A prosthetic leg can be turned about its long axis once the wearer presses a button. Please design the sliding piece that locks it. Radii are from that axis.

The turning ring spans radii 17 to 23 and is 4 mm thick. Its top face takes a notch up to 2.6 mm deep, which will be cut to suit your piece. Above that face the fixed housing has a channel 8 mm wide and 2.6 mm high, out to radius 24, where its corners are rounded by 2 mm. A 3 mm hole, centred level with the ring's top face, continues to radius 28, then an 8.2 mm one to 36 for spring and button. The button sits on your piece, ends at radius 44 and moves 6 mm inward. The spring pushes outward with about 2 N.

Locked, the joint carries 50 N m without rattling. Pressed, the ring must turn freely. Yearly need: 4,000.

One head has to do two jobs. Its upper half is 7.99 mm wide with parallel sides, and slides in the 8 mm channel. Its lower half is the tooth, 2.5 mm deep, which narrows outward by 3° a side. The spring wedges it into the notch, so there is no play between the two. As tan 3° is 0.05, below the friction of steel on steel, the twist can't push the tooth back out.

The upper half needs some play to slide in its channel. At radius 19.5, 0.03 mm would be 0.09° of twist, and the joint could rattle. So its sides are ground to suit each housing's channel, with 0.01 mm of play at most, and greased. That leaves 0.03°, or 0.1 mm at a toe 200 mm from the axis, and the grease cushions it. Piece and housing then stay together, and a spare is ground to its housing too.

At a mean radius of 19.5 mm, 50 N m is 2.6 kN. On 5 × 2.5 mm of flank that presses with 205 MPa, so the piece is hardened 420.

The tooth ends at radius 22. Pressed by 6 mm it ends at 16, and its corners lie at 16.4, which is 0.6 mm inside the ring. The stem then lies over the ring, so its underside is cut away for 8 mm.

The 2.88 mm stem is turned with a 0.5 mm root radius. The head is milled, and its guiding sides are ground after hardening.

The model, in FreeCAD:

```python
"""Plunger. z runs outward from the leg's axis, and x up from the top face of the ring, here called the rim. Half of its head slides in the housing, and half is the tooth in the rim's notch, where 50 N m presses with 200 MPa. Pushed in, it lets the rim pass."""

import math
import FreeCAD as App
import Part
from FreeCAD import Vector

sin, cos, tan = (lambda angle, f=f: f(math.radians(angle)) for f in (math.sin, math.cos, math.tan))
PLUNGER_D = 3
PLUNGER_TRAVEL = 6
PLUNGER_END = 44
TOOTH_W = 8
TOOTH_H = 2.5
TOOTH_FROM = 16.4
TOOTH_TO = 22
TOOTH_TAPER = 3
TOOTH_TOP = 0.1
TOOTH_PLAY = 0.03  # makes the tooth narrower than the channel; in its notch it has no play
GUIDE_PLAY = 0.01  # at most: the upper half's sides are ground to suit each housing's channel
STEM_R, STEM_FLAT = PLUNGER_D / 2 - 0.06, PLUNGER_TRAVEL + 2
STEM_FILLET = 0.5
STEM_CHAMFER = 0.3


def half_section():
    """The stem's profile, with the fillet at its root and the chamfer at its end."""
    root = Vector(STEM_R + STEM_FILLET, 0, TOOTH_TO)
    middle = Vector(STEM_R + STEM_FILLET * (1 - cos(45)), 0, TOOTH_TO + STEM_FILLET * (1 - sin(45)))
    side = Vector(STEM_R, 0, TOOTH_TO + STEM_FILLET)
    outline = Part.makePolygon([
        side,
        Vector(STEM_R, 0, PLUNGER_END - STEM_CHAMFER),
        Vector(STEM_R - STEM_CHAMFER, 0, PLUNGER_END),
        Vector(0, 0, PLUNGER_END),
        Vector(0, 0, TOOTH_TO),
        root,
    ])
    return Part.Face(Part.Wire([Part.Arc(root, middle, side).toShape()] + outline.Edges))


def tooth_plan():
    """The lock's tooth, from above: the spring wedges it into its notch."""
    half = lambda r: (TOOTH_W - TOOTH_PLAY) / 2 - (r - TOOTH_FROM + 1) * tan(TOOTH_TAPER)
    points = [Vector(-TOOTH_H, s * half(r), r) for r, s in ((TOOTH_FROM, 1), (TOOTH_TO, 1), (TOOTH_TO, -1), (TOOTH_FROM, -1))]
    return Part.Face(Part.makePolygon(points + points[:1]))


guide_w = TOOTH_W - GUIDE_PLAY
guide = Part.makeBox(TOOTH_H - TOOTH_TOP, guide_w, TOOTH_TO - TOOTH_FROM, Vector(TOOTH_TOP, -guide_w / 2, TOOTH_FROM))
tooth = tooth_plan().extrude(Vector(TOOTH_H + TOOTH_TOP, 0, 0))

stem = half_section().revolve(Vector(0, 0, 0), Vector(0, 0, 1), 360)
# the stem's flat, under which the rim turns
stem = stem.cut(Part.makeBox(TOOTH_H + TOOTH_TOP, 2 * TOOTH_W, STEM_FLAT, Vector(-TOOTH_H, -TOOTH_W, TOOTH_TO)))

result = guide.multiFuse([tooth, stem]).removeSplitter()
Part.show(result)
```
